One piece has to hang a 90 g cardboard head on its neck so that it can nod 15° each way. Use the nod axis, at the centre of the neck, as datum.

The neck is an upright pipe of 25 mm. To its left a servo drives a two-armed horn: 18 mm reach each way, 1.5 mm thick, lying between 25.6 and 27.1 mm from the centre. Its hub is 6.8 mm across, and its arms taper from 5.2 to 3.4 mm. The horn must slide 3 mm sideways to get onto its spline, and is held by an M2 screw from the left. To the right, a 3 mm pin turns in the pipe's wall and has to be held by your part.

The head offers the inside of its face, 24 mm ahead of the axis, and its floor, 1 mm thick with its top 23 mm below. The floor may be slotted.

Loads: 1 N sideways, 173 mm above the axis, and the servo's stall torque of 0.18 N m. We make 30 a year.

Two cheeks, one each side of the pipe, share the side load. Pin and spline are 36 mm apart, so 1 N at 173 mm puts about 5 N on each.

The left cheek has a pocket for the horn, 1.5 mm deep with 0.15 mm of play, so torque passes by shape: at stall, 0.18 N m over 36 mm is 5 N at each arm's end. The cheek is 3.2 mm thick, which leaves 1.7 mm under the horn for the screw to clamp.

The right cheek stands 3.5 mm from the pipe, enough for the 3 mm slide. A conical boss adds 2.8 mm, so the pin is held over 6 mm. It has 0.1 mm of play in its 3.1 mm hole, so it must be glued in there; otherwise it can work its way out.

A back plate, 48 x 30 mm and 1.6 mm thick, is glued to the face. Two tabs, 8 mm long, drop into slots in the floor and set the position.

It is printed solid in PLA, lying on the back plate with the cheeks upward.

The part in OpenSCAD (millimetres):

```openscad
// Nod fork. z = 0 is the underside of the head's floor, 24 below the nod axis; the face is toward -y, and the neck's left is +x.

$fn = 96;
eps = 0.01;

LIGHT_BOARD = 1;  // thickness of the head's card
HEAD_D = 50;
FACE_Y = -HEAD_D / 2;
FACE_IN = FACE_Y + LIGHT_BOARD;
SERVO_UP = 6.4;
COLLAR_H = 4;
COLLAR_TOP = SERVO_UP + COLLAR_H;
SPLINE_H = 3;
SPLINE_TOP = COLLAR_TOP + SPLINE_H;
HORN_TOP = SPLINE_TOP + 1.2;
HORN_HUB = 6.8;
HORN_T = 1.5;
HORN_REACH = 18;
HORN_ROOT = 5.2;
HORN_TIP = 3.4;
HORN_SCREW_HOLE = 2.2;
HORN_PLAY = 0.15;  // a side, in a printed pocket
PIPE_D = 25;
NOD_UP = 24;  // nod axis above the underside of the head's floor
NOD_X = PIPE_D / 2;  // the nod servo's ears lie on the pipe
WALL = 1.6;
CHEEK_T = 3.2;
CHEEK_H = 14;
FORK_H = 33;
FORK_X = [-PIPE_D / 2 - 3.5 - CHEEK_T, NOD_X + HORN_TOP - HORN_T];  // where each cheek begins; the 3.5 lets the horn onto its spline
FORK_TAB_Y = -15;
FORK_TAB_L = 8;
NOD_PIN_SEAT = 3.1;
NOD_BOSS_H = 2.8;

module horn_outline(arms, play = 0) {
    tip = HORN_REACH - HORN_TIP / 2;
    for (i = [0 : arms - 1])
        rotate(i * 360 / arms) {
            polygon([
                [0, -HORN_ROOT / 2 - play],
                [tip, -HORN_TIP / 2 - play],
                [tip, HORN_TIP / 2 + play],
                [0, HORN_ROOT / 2 + play]
            ]);
            translate([tip, 0]) circle(HORN_TIP / 2 + play);
        }
    circle(HORN_HUB / 2 + play);
}

// Carries the head on both sides of the pipe: one cheek is keyed and screwed to the nod horn, the other holds a pin
floor_z = LIGHT_BOARD;
low = NOD_UP - CHEEK_H / 2;
high = NOD_UP + CHEEK_H / 2;
tab_from = FORK_TAB_Y - FORK_TAB_L / 2;
tab_to = FORK_TAB_Y + FORK_TAB_L / 2;
root = [
    [FACE_IN, FORK_H],
    [FACE_IN, floor_z + WALL],
    [FACE_IN + WALL, floor_z],
    [tab_from, floor_z],
    [tab_from + floor_z, 0],
    [tab_to - floor_z, 0],
    [tab_to, floor_z]
];
pin_side = FORK_X[0];
horn_side = FORK_X[1];

module cheek(x, end) {
    translate([x, 0, 0])
        rotate([90, 0, 90])
            linear_extrude(CHEEK_T)
                polygon(concat(root, [[0, low], [end, low], [end, high], [0, high]]));
}

module pin_hole() {
    sink = 0.3;
    translate([pin_side - NOD_BOSS_H, 0, NOD_UP])
        rotate([0, 90, 0]) {
            translate([0, 0, -eps])
                cylinder(r = NOD_PIN_SEAT / 2, h = NOD_BOSS_H + CHEEK_T + 2 * eps);
            translate([0, 0, -eps])
                cylinder(r1 = NOD_PIN_SEAT / 2 + sink + eps, r2 = NOD_PIN_SEAT / 2, h = sink + eps);
        }
}

module horn_pocket() {
    translate([horn_side, 0, NOD_UP])
        rotate([90, 0, 90]) {
            translate([0, 0, -eps])
                linear_extrude(HORN_T + eps)
                    horn_outline(2, HORN_PLAY);
            cylinder(r = HORN_SCREW_HOLE / 2 + 0.1, h = CHEEK_T + eps);
        }
}

difference() {
    union() {
        translate([pin_side, FACE_IN, floor_z + WALL])
            cube([horn_side + CHEEK_T - pin_side, WALL, FORK_H - floor_z - WALL]);
        cheek(pin_side, CHEEK_H / 2);
        cheek(horn_side, HORN_REACH + 2 * WALL);
        translate([pin_side, 0, NOD_UP])
            rotate([0, -90, 0])
                cylinder(r1 = CHEEK_H / 2 - 0.5, r2 = CHEEK_H / 2 - 0.5 - NOD_BOSS_H, h = NOD_BOSS_H);
    }
    pin_hole();
    horn_pocket();
}
```
